A vacuum ejector of 0.56 kg has to ride on the nose of a robot's wrist, and this bracket carries it there. It lies on the flat ring of the last gear unit, 200 mm across, around a round body of 164 mm, under four of the M8 screws that also clamp that gear unit, on a 182 mm circle at 45, 75, 105 and 135° from the ring's horizontal centre line; the opposite half of the ring belongs to another bracket of 8 mm. The ejector's body is 60 mm wide, 120 mm long and 44 mm high, with its centre 200 mm from the ring's on the 90° line, and is held by two M5 × 50 screws through it, 80 mm apart on that line. It sees quick wrist moves, hose pull and spray, and 400 are needed a year.

The bracket lies in the clamp of a gear unit's screws, so it must not creep or bend under their heads. That calls for a flat steel plate and rules out a light folded one. I cut it from 8 mm S235, the same thickness as the bracket opposite, so the screws under both have the same grip.

Eight millimetres also suits the ejector. Its screws are 50 mm long and pass through 44 mm, so 6 mm of thread engages, and the plate can be tapped right through with no nuts behind.

The foot is half a horseshoe, 168 mm wide, cut round the gear unit at 165 mm. That leaves half a millimetre a side, enough to locate it by hand while the four 9 mm holes find their screws. It then narrows to a 72 mm tongue, a little wider than the ejector, ending 15 mm past it.

The outline is laser-cut, the holes are drilled in a jig, and zinc keeps off the spray.

The model, in build123d:

```python
"""Ejector plate. The origin is the ring's centre, z = 0 lies on the ring, and the brief's 90° line runs along -Y."""

import math
from functools import cache
from typing import NamedTuple
from build123d import *

ADD, CUT, COMMON = Mode.ADD, Mode.SUBTRACT, Mode.INTERSECT
PITCH = {3: 0.5, 4: 0.7, 5: 0.8, 6: 1, 8: 1.25, 10: 1.5, 12: 1.75, 16: 2, 20: 2.5, 24: 3}  # ISO 261
CLEAR = {3: 3.4, 4: 4.5, 5: 5.5, 6: 6.6, 8: 9, 10: 11, 12: 13.5, 16: 17.5, 20: 22, 24: 26}  # ISO 273


def top(z, x=0, y=0):
    return Plane((x, y, z), (1, 0, 0), (0, 0, 1))


def fore(x, y=0, z=0):
    return Plane((x, y, z), (0, 1, 0), (1, 0, 0))


def polar(r, angle):
    return r * math.cos(math.radians(angle)), r * math.sin(math.radians(angle))


def ring(circle, count, start=0):
    return [polar(circle / 2, start + 360 * k / count) for k in range(count)]


def row(count, pitch, x=0):
    return [(x, (k - (count - 1) / 2) * pitch) for k in range(count)]


def from_below(spots):
    """The same places, as a face that looks down has them."""
    return [(x, -y) for x, y in spots]


def both_sides(half):
    """An outline from its right half, corner by corner: (x, y) or (x, y, radius)."""
    return [*half, *((-p[0], *p[1:]) for p in half[::-1] if p[0])]


MIDDLE = [(0, 0)]


class Holes(NamedTuple):
    """Drilled into a face, to the drill's shoulder. With thread: tapped so deep, and d is the thread's size."""
    face: Plane
    spots: list
    d: float
    depth: float
    thread: float = 0
    fine: float = 0
    reamed: bool = False

    @property
    def pitch(self):
        return self.fine or PITCH[self.d]

    @property
    def drill(self):
        return round(self.d - self.pitch, 1) if self.thread else self.d - 0.3 * self.reamed


class Screws(NamedTuple):
    """Screws that stand in the tapped face, through a grip of other pieces. wall: the thread runs right through it."""
    face: Plane
    spots: list
    d: int
    length: int
    grip: float
    wall: float = 0
    kind: str = "Cap screw"

    @property
    def tapped(self):
        thread = math.ceil((self.wall or self.length - self.grip) + 2 * PITCH[self.d])
        return Holes(self.face, self.spots, self.d, thread + math.ceil((2 if self.wall else 3) * PITCH[self.d]), thread)

    def passing(self, face, wall):
        return Holes(face, self.spots, CLEAR[self.d], wall + 1)


class Reducer(NamedTuple):
    """Cycloidal reducer: the carrier's face on z = 0, the case's flange from z = front to back."""
    outer: int
    body: int
    carrier: int
    bore: int
    length: int
    front: int
    back: int
    case_bolts: tuple  # circle, count, thread
    carrier_bolts: tuple
    ratio: int
    kg: float
    name: str

    @property
    def case_spots(self):
        return ring(*self.case_bolts[:2], 180 / self.case_bolts[1])

    @property
    def carrier_spots(self):
        return ring(*self.carrier_bolts[:2], 180 / self.carrier_bolts[1])


flange_reach = 215
a6_reducer = Reducer(200, 164, 140, 30, 62, 22, 37, (182, 12, 8), (106, 12, 8), 141, 11, "cycloidal reducer 141:1, 600 N m, with motor flange")
bracket_thick = 8
swivel_face = 158
a6_case_screws = Screws(fore(swivel_face), a6_reducer.case_spots, 8, 30, a6_reducer.back - a6_reducer.front)
nose_face = swivel_face + a6_case_screws.grip + bracket_thick - flange_reach
nose_screws = Screws(top(swivel_face - flange_reach), [spot for spot in a6_reducer.case_spots if abs(spot[1]) > 50], 8, 40, a6_case_screws.grip + bracket_thick)
ejector_plate_low = -275
ejector_size = (60, 120, 44)
ejector_screws = Screws(top(nose_face, 0, -200), row(2, 80), 5, 50, ejector_size[2], bracket_thick)


def outline(corners):
    """A sketch from corners (x, y) or (x, y, radius)."""
    turning = sum(a[0] * b[1] - a[1] * b[0] for a, b in zip(corners, [*corners[1:], corners[0]]))
    with BuildSketch() as sketch:
        Polygon(*[c[:2] for c in (corners if turning > 0 else corners[::-1])], align=None)
        for radius in sorted({c[2] for c in corners if len(c) > 2 and c[2]}):
            wanted = [c[:2] for c in corners if c[2:] == (radius,)]
            fillet([v for v in sketch.vertices() if any(math.dist((v.X, v.Y), c) < 1e-4 for c in wanted)], radius)
    return sketch.sketch


def prism(shape, start, end, plane=Plane.XY, mode=ADD):
    """Extrudes a sketch, or corners, between two heights over a plane."""
    flat = outline(shape) if isinstance(shape, list) else shape
    extrude(plane.offset(start) * flat, end - start, dir=plane.z_dir, mode=mode)


def turned(profile, plane=Plane.XY, mode=ADD, spots=MIDDLE):
    """Revolves corners (radius, height) about the plane's normal, at each spot."""
    with BuildPart() as one:
        revolve(Plane.XZ * outline(profile), Axis.Z)
    add([plane.location * Pos(*spot) * one.part.solid() for spot in spots], mode=mode)


def drill(*patterns):
    for h in patterns:
        r, full = h.drill / 2, h.thread or (h.depth - 0.5) * h.reamed
        mouth = [(h.d / 2, 0.2), (h.d / 2, -full), (r, -full)] if full else [(r, 0.2)]
        turned([(0, 0.2), *mouth, (r, -h.depth), (0, -h.depth - r / math.tan(math.radians(59)))], h.face, CUT, h.spots)


def plate_sketch(corners, *holes):
    """A blank with holes (diameter, spots)."""
    with BuildSketch() as sketch:
        add(outline(corners))
        for d, spots in holes:
            with Locations(*spots):
                Circle(d / 2, mode=CUT)
    return sketch.sketch


def bend(plane, start, end, thick):
    """A quarter bend in the plane's first quadrant, with an inner radius of 1.5 thicknesses."""
    with BuildSketch() as sketch:
        Circle(2.5 * thick)
        Circle(1.5 * thick, mode=CUT)
        Rectangle(3 * thick, 3 * thick, align=Align.MIN, mode=COMMON)
    prism(sketch.sketch, start, end, plane)


class Plate(NamedTuple):
    """A flat piece on z = 0. With a flange (from y, to y, height), it is bent up along x = 0."""
    corners: list
    thick: float
    cut: list = []  # (diameter, spots)
    windows: list = []  # corners
    drilled: list = []
    flange: tuple = ()
    flange_cut: list = []  # (diameter, spots as y and z)


def face_of(plate):
    with BuildSketch() as sketch:
        add(plate_sketch(plate.corners, *plate.cut))
        for window in plate.windows:
            add(outline(window), mode=CUT)
    return sketch.sketch


def flange_of(plate):
    y0, y1, height = plate.flange
    return plate_sketch([(y0, 2.5 * plate.thick), (y1, 2.5 * plate.thick), (y1, height, 10), (y0, height, 10)], *plate.flange_cut)


def plate_part(plate):
    t = plate.thick
    with BuildPart() as part:
        prism(face_of(plate), 0, t)
        if plate.flange:
            bend(Plane((0, 0, 2.5 * t), (0, 0, -1), (0, 1, 0)), *plate.flange[:2], t)
            prism(flange_of(plate), -2.5 * t, -1.5 * t, Plane.YZ)
        drill(*plate.drilled)
    return part.part


nose_foot = [(84, 48, 6), (84, 85, 20), (36, 135, 30)]  # across and along the plate, from the ring's centre
nose_holes = Holes(top(bracket_thick), [spot for spot in nose_screws.spots if spot[1] > 0], CLEAR[8], bracket_thick + 1)
ejector_plate = Plate([(x, -y, r) for x, y, r in both_sides([*nose_foot, (36, -ejector_plate_low, 10)])], bracket_thick, [(a6_reducer.body + 1, MIDDLE)],
                      drilled=[nose_holes._replace(spots=from_below(nose_holes.spots)), ejector_screws._replace(face=top(bracket_thick, 0, ejector_screws.face.origin.Y)).tapped])


@cache
def make_ejector_plate():
    return plate_part(ejector_plate)


def thread(male, d, pitch, start, end):
    return [{"male": male, "d": d, "pitch": pitch, "from": [0, 0, start], "to": [0, 0, end]}]


result = make_ejector_plate()
```
